This tub closes a heating magnetic stirrer from below, holds its mains parts and stands on four feet. From centreline, front edge and bench (x, y, z, mm), its seam, 158 × 265, climbs from z 12 at the front to z 51 at y 171, then runs level, leaving 1 mm for a silicone gasket; the upper housing's M4 bosses end at (±58, 14, 17) and (±52, 237, 44), with 93 N on each rear one. It takes a power board at z 13, screwed at x −47 and 53, y 102 and 202 and at (−36, 178), a 5 mm pad under its hot triac at (−36, 157), a 19.2 × 13 switch at left (y 81, z 15.5), and at the rear (z 26) a 27.4 × 31.4 inlet at x −22 and a flatted 18 mm socket at x 25. Two clips for the mains lead are held by M3 screws at (−63, 127, 22) and (−63, 191, 22), and the upper housing's boss for a support rod, up to 16 mm across, hangs into the tub to z 42 at (66, 252); class I, IP42, 15,000 a year.

The tub has to be a drip-proof floor, an earth path and a heat sink at once, so I die-cast it in aluminium A380 with a 2.5 mm floor. One shot forms every boss, and two slides open the rear and left windows.

Four bosses meet the upper housing's face to face. They set the 1 mm seam gap, and with it the gasket's squeeze in a groove 2.1 mm wide and 1.2 mm deep. Each is hollow from below, with 2.5 mm left under the screw head and a wall of about 2 mm. A 1 mm lip inside the groove locates the halves.

The side wall leans out about 25° at the switch, so the switch gets a flat, nearly upright bay. Under the triac an 18 mm square pedestal rises to z 9. It squeezes the 5 mm pad to 4 mm and takes the heat into the tub. A flat in the socket's hole stops it turning, and two M4 bosses take the earth screws.

The model, in CadQuery:

```python
"""Lower housing, as it stands: z = 0 is the bench, and y = 0 lies 129 mm behind the front edge."""

import cadquery as cq
from math import radians, tan

HALF_W = 79
NOSE_Y = -129
REAR_Y = 136
CORNER_R = 5
DRAFT = 1.5
SEAM_NOSE_Z, SEAM_Z, KINK_Y, SEAM_GAP = 12, 51, 42, 1
ROD_AT = (66, 123)
CASE_SCREWS = [(x * side, y, z) for x, y, z in ((58, -115, 17), (52, 108, 44)) for side in (-1, 1)]
TUB_EARTHS = [(5, 104, 17), (22, 92, 17)]
PITCH = {3: 0.5, 4: 0.7}
M4_HOLE = 4.5
PLATE_Z = 86
FLOOR_Z, FLOOR_HALF_W, FLOOR_Y, TUB_WALL, BEAD, BEAD_H, LIP_H = 4, 66, (-123, 133), 2.5, 1.5, 2.5, 2.5
GROOVE = (0.9, 3)
GROOVE_H = 1.2
POWER_AT = (3, 23, 13)
POWER_HOLES = [(-50, -50), (-50, 50), (50, -50), (50, 50), (-39, 26)]  # the last holds it on the thermal pad
TRIAC_AT, THERMAL_PAD, PEDESTAL_Z = (-39, 0), (22, 22, 5), 9  # the tub cools the triac
SWITCH_AT = (-66.5, -48, 15.5)
SWITCH_CUT = (19.2, 13)
BAY_DRAFT = 1
INLET_X = -22
INLET_CUT = (27.4, 31.4)
SOCKET_X = 25
SOCKET_D = 18
SOCKET_FLAT = 0.8
SOCKET_Z = 26
CLIPS = [(-63, -2, 22), (-63, 62, 22)]
BOARD_SCREWS = [(POWER_AT[0] + x, POWER_AT[1] + y, POWER_AT[2]) for x, y in POWER_HOLES]
PEDESTAL_AT = (POWER_AT[0] + TRIAC_AT[0], POWER_AT[1] + TRIAC_AT[1] + 5, PEDESTAL_Z)
REAR_LEAN = (REAR_Y - BEAD - FLOOR_Y[1]) / (SEAM_Z - SEAM_GAP - BEAD_H - FLOOR_Z)
REAR = cq.Plane((0, FLOOR_Y[1] + REAR_LEAN * (SOCKET_Z - FLOOR_Z), SOCKET_Z), xDir=(-1, 0, 0), normal=(0, 1, -REAR_LEAN))
LEFT = cq.Plane(SWITCH_AT, xDir=(0, -1, 0), normal=(-1, 0, -tan(radians(BAY_DRAFT))))
DOWN = (0, 0, -1)


def half_width(z):
    return HALF_W - (z - SEAM_NOSE_Z) * tan(radians(DRAFT))


def seam_z(y):
    return min(SEAM_Z, SEAM_NOSE_Z + (SEAM_Z - SEAM_NOSE_Z) * (y - NOSE_Y) / (KINK_Y - NOSE_Y))


def under_seam(lift=0):
    """All that lies below the upper housing's edge, raised by lift."""
    points = [(-200, -60), (200, -60), *[(y, seam_z(y) + lift) for y in (200, KINK_Y, -200)]]
    return cq.Workplane("YZ").polyline(points).close().extrude(150, both=True)


def seam_band(inset, low, high, corners=(NOSE_Y, KINK_Y, REAR_Y)):
    """A plate with the outline of the seam, bent like it, from low to high above it."""
    side = [(half_width(seam_z(y)) - inset, min(max(y, NOSE_Y + inset), REAR_Y - inset)) for y in corners]
    return (
        cq.Workplane("XY")
        .polyline([*side, *[(-x, y) for x, y in side[::-1]]])
        .close()
        .extrude(PLATE_Z)
        .edges("|Z")
        .filter(lambda e: abs(e.Center().y - KINK_Y) > 1)
        .fillet(CORNER_R - inset)
        .intersect(under_seam(high))
        .cut(under_seam(low))
    )


def seam_ring(outer, inner, low, high):
    return seam_band(outer, low, high).cut(seam_band(inner, low - 1, high + 1))


def taper(d, h, draft=DRAFT):
    """A boss or pin, d across at z = 0, that widens toward z = h."""
    points = [(0, 0), (d / 2, 0), (d / 2 + abs(h) * tan(radians(draft)), h), (0, h)]
    return cq.Workplane("XZ").polyline(points).close().revolve(360, (0, 0, 0), (0, 1, 0))


def tapped(m, depth):
    """A blind thread from z = 0 downward, with its tap drill's run-out."""
    core, end = (m - PITCH[m]) / 2, depth + 1.5 * PITCH[m]
    points = [(0, 0), (m / 2, 0), (m / 2, -depth), (core, -depth), (core, -end), (0, -end - 0.6 * core)]
    return cq.Workplane("XZ").polyline(points).close().revolve(360, (0, 0, 0), (0, 1, 0))


def flatted(d, flat):
    return cq.Sketch().circle(d / 2).push([(0, d - flat)]).rect(d, d, mode="s")


def hull(inset=0, lift=0):
    """The tub's flared form, from its floor to the underside of its bead."""
    top = lift - SEAM_GAP - BEAD_H
    rims = (
        seam_band(BEAD + inset, top, top + 1)
        .faces()
        .filter(lambda f: f.normalAt().z < -0.9)
        .sort(lambda f: f.Center().y)
        .vals()
    )
    part = cq.Workplane("XY")
    for y, end, high in zip((FLOOR_Y[0] + inset, FLOOR_Y[1] - inset), "<>", rims):
        low = (
            cq.Workplane("XY", origin=(0, (y + KINK_Y) / 2, FLOOR_Z + lift))
            .rect(2 * (FLOOR_HALF_W - inset), abs(y - KINK_Y))
            .extrude(1)
            .edges(f"|Z and {end}Y")
            .fillet(CORNER_R + 1 - inset)
            .faces("<Z")
            .val()
        )
        half = (
            cq.Workplane(obj=cq.Solid.makeLoft([low.outerWire(), high.outerWire()], True))
            .edges("<Z")
            .filter(lambda e: abs(e.Center().y - KINK_Y) > 1)
            .fillet(1 if inset else 2)
        )
        part = part.union(half)
    return part


def switch_bay(grow=0):
    """The flat recess for the mains switch."""
    origin = LEFT.toWorldCoords((0, FLOOR_Z - 1 - SWITCH_AT[2], 0)) - cq.Vector(15, 0, 0)
    return (
        cq.Workplane("XY", origin=origin.toTuple())
        .rect(30 + 2 * grow, SWITCH_CUT[0] + 7 + 2 * grow)
        .extrude(30, taper=BAY_DRAFT)
        .intersect(under_seam(-SEAM_GAP - (0 if grow else BEAD_H)))
    )


def tub_windows(reach=2):
    """What the die's two slides pierce."""
    depth = reach + 2 * TUB_WALL
    inlet = (
        cq.Workplane("XZ", origin=(INLET_X, REAR.origin.y + reach, SOCKET_Z))
        .rect(*INLET_CUT)
        .extrude(depth)
        .edges("|Y")
        .fillet(1)
    )
    socket = (
        cq.Workplane("XZ", origin=(SOCKET_X, REAR.origin.y + reach, SOCKET_Z))
        .placeSketch(flatted(SOCKET_D + 0.5, SOCKET_FLAT))
        .extrude(depth)
    )
    left = (
        cq.Workplane("YZ", origin=(SWITCH_AT[0] - reach, SWITCH_AT[1], SWITCH_AT[2]))
        .rect(*SWITCH_CUT)
        .extrude(depth)
        .edges("|X")
        .fillet(0.5)
    )
    return inlet, socket, left


def screw_wells():
    """The wells for the housing screws, from below."""
    return [taper(9, FLOOR_Z - z, 2).translate((x, y, z - BEAD_H)) for x, y, z in CASE_SCREWS]


def tub_room():
    """The air in the tub, round the switch's bay and the bosses for the mains lead's clips."""
    room = (
        hull(TUB_WALL, BEAD_H)
        .union(seam_band(BEAD + TUB_WALL, -SEAM_GAP, LIP_H))
        .cut(switch_bay(TUB_WALL))
        .union(seam_ring(*GROOVE, -SEAM_GAP - GROOVE_H, -SEAM_GAP))
    )
    for x, y, z in CLIPS:
        boss = cq.Workplane(cq.Plane((x - 4, y, z), (1, 0, 0), DOWN)).slot2D(8 + 6, 6).extrude(z - FLOOR_Z, taper=-1)
        room = room.cut(boss)
    return room


def lower_threads():
    """Mouth, metric size and depth of the blind threads."""
    return [(at, 4, 8) for at in TUB_EARTHS] + [(at, 3, 5.2) for at in BOARD_SCREWS + CLIPS]


def lower_casting():
    tub = (
        seam_band(0, -SEAM_GAP - BEAD_H, -SEAM_GAP, corners=(NOSE_Y, REAR_Y))
        .faces()
        .filter(lambda f: f.normalAt().z < -0.9)
        .edges()
        .filter(lambda e: abs(e.Center().y - KINK_Y) > 1)
        .fillet(BEAD - 0.2)
    )
    tub = tub.union(seam_band(GROOVE[1], -SEAM_GAP, LIP_H - SEAM_GAP))  # locating lip
    tub = tub.cut(
        cq.Workplane("XY", origin=(*ROD_AT, SEAM_Z - SEAM_GAP)).box(24, 32, LIP_H + 1, centered=(True, True, False))
    )  # room for the rod's boss
    tub = tub.union(hull()).cut(tub_room()).cut(switch_bay())
    floor = FLOOR_Z + BEAD_H - 1
    for x, y, z in CASE_SCREWS:
        tub = tub.union(taper(9 + 2 * 2, floor - z, 2).translate((x, y, z)))
    for mouth, m, _ in lower_threads()[:-len(CLIPS)]:
        tub = tub.union(taper(2 * m + 0.2, floor - mouth[2], 2).translate(mouth))
    pedestal = (
        cq.Workplane(cq.Plane(PEDESTAL_AT, (1, 0, 0), DOWN))
        .placeSketch(cq.Sketch().rect(THERMAL_PAD[0] - 4, THERMAL_PAD[1] - 4).vertices().fillet(2))
        .extrude(PEDESTAL_Z - floor, taper=-5)
    )
    tub = tub.union(pedestal)
    middle = cq.Vertex.makeVertex(0, 0, floor + 1)
    inside = min(tub.faces("|Z").vals(), key=lambda f: f.distance(middle))
    tub = tub.newObject([e for wire in inside.innerWires() for e in wire.Edges()]).fillet(1)
    for tool in [*screw_wells(), *tub_windows()]:
        tub = tub.cut(tool)
    for at in TUB_EARTHS:
        tub = tub.cut(taper(3.1, -8, -2).translate(at))  # cored lead for the drill
    return tub


tub = lower_casting()
for mouth, m, depth in lower_threads():
    tub = tub.cut(tapped(m, depth).translate(mouth))
for at in CASE_SCREWS:
    tub = tub.cut(cq.Workplane("XY", origin=at).circle(M4_HOLE / 2).extrude(-BEAD_H))

result = tub
```
